The die-cast aluminium table of a wet tile saw needs a gripping surface to the right of the blade.

Datum: the line of cut, and the table's front edge.

- A recess is provided, 2 mm deep. It runs from 3.5 to 246.5 mm behind the front edge and from 6 to 164.5 mm to the right of the cut.
- A narrower part of the recess continues to 336.5 mm back, only as far as 45.5 mm to the right. Its corners have a radius of 3.5 mm.
- The tile must lie 1 mm above the surrounding metal.
- The blade drags the tile along the table with up to 25 N, while water and grit run under it. The tile must neither skate nor float.
- People press on the work with 200 N.
- It stays in place for the saw's life; 3,000 a year.

Grip in water calls for rubber with an open pattern. EPDM stands up to standing water, and compression moulding gives the pattern and a flat back for the adhesive in one step.

The outline follows the recess with 0.5 mm to spare all round. The mat is 3 mm thick in all, which puts the tile 1 mm above the metal: a 2.2 mm base and studs 0.8 mm high. The studs are 5.5 mm squares at 12 mm pitch, turned by 45 degrees, so water can pass between them while the tile rests on many small edges.

Five slots, 5 mm wide, go right through the base. Four run backward and outward at 45 degrees, and one lies across the narrow part. They give water and grit room under the tile. Studs keep clear of the slots and of the rim, so none is left half cut.

CAD program (CadQuery, mm):

```python
"""Far mat."""

import math

import cadquery as cq

TABLE_FAR, TABLE_REAR, TONGUE_X, TONGUE_FAR = 169, -250, -350, 53
MAT_T = 3
GROOVE_W = 7
DRAIN_XS, STUD_PITCH = (-175, -75, 25, 125), 12
STUD, STUD_H = 5.5, 0.8

edge, tongue, lane_y = TABLE_FAR - 5, TONGUE_FAR - 8, GROOVE_W / 2 + 3
front, rear, tip = -4, TABLE_REAR + 4, TONGUE_X + 14

# Drain centre lines
drains = [((TABLE_REAR, 13), (TABLE_REAR, TONGUE_FAR - 15))]
for x in DRAIN_XS:
    start, end = max(14, x + 15), min(TABLE_FAR - 13, x - TABLE_REAR - 12)
    if end > start + 10:
        drains.append(((x - start, start), (x - end, end)))
lanes = [cq.Edge.makeLine(cq.Vector(*a), cq.Vector(*b)) for a, b in drains]


def in_field(x, y, by=4.5):
    """Whether a point lies inside the outline, clear of its edge."""
    in_table = rear + by < x < front - by and lane_y + by < y < edge - by
    in_tongue = tip + by < x < front - by and lane_y + by < y < tongue - by
    return in_table or in_tongue


def clear_of_drains(x, y):
    point = cq.Vertex.makeVertex(x, y, 0)
    return min(lane.distance(point) for lane in lanes) > 7


studs = [(-10 - i * STUD_PITCH, 14 + j * STUD_PITCH) for i in range(28) for j in range(16)]
studs = [p for p in studs if in_field(*p) and clear_of_drains(*p)]

mat = (
    cq.Workplane("XY", origin=(0, 0, -MAT_T))
    .polyline([(front, lane_y), (front, edge), (rear, edge), (rear, tongue), (tip, tongue), (tip, lane_y)])
    .close()
    .extrude(MAT_T - STUD_H)
    .edges("|Z")
    .fillet(3)
)

for (x0, y0), (x1, y1) in drains:
    slot = (
        cq.Workplane("XY", origin=((x0 + x1) / 2, (y0 + y1) / 2, -MAT_T - 1))
        .slot2D(math.hypot(x1 - x0, y1 - y0) + 5, 5, math.degrees(math.atan2(y1 - y0, x1 - x0)))
        .extrude(MAT_T + 1)
    )
    mat = mat.cut(slot)

# Square studs, set cornerwise
diagonal = STUD * math.sqrt(2)
pads = (
    cq.Workplane("XY", origin=(0, 0, -STUD_H))
    .pushPoints([(x, y - 3.9 + diagonal / 2) for x, y in studs])
    .polygon(4, diagonal)
    .extrude(STUD_H)
)

result = mat.union(pads)
```
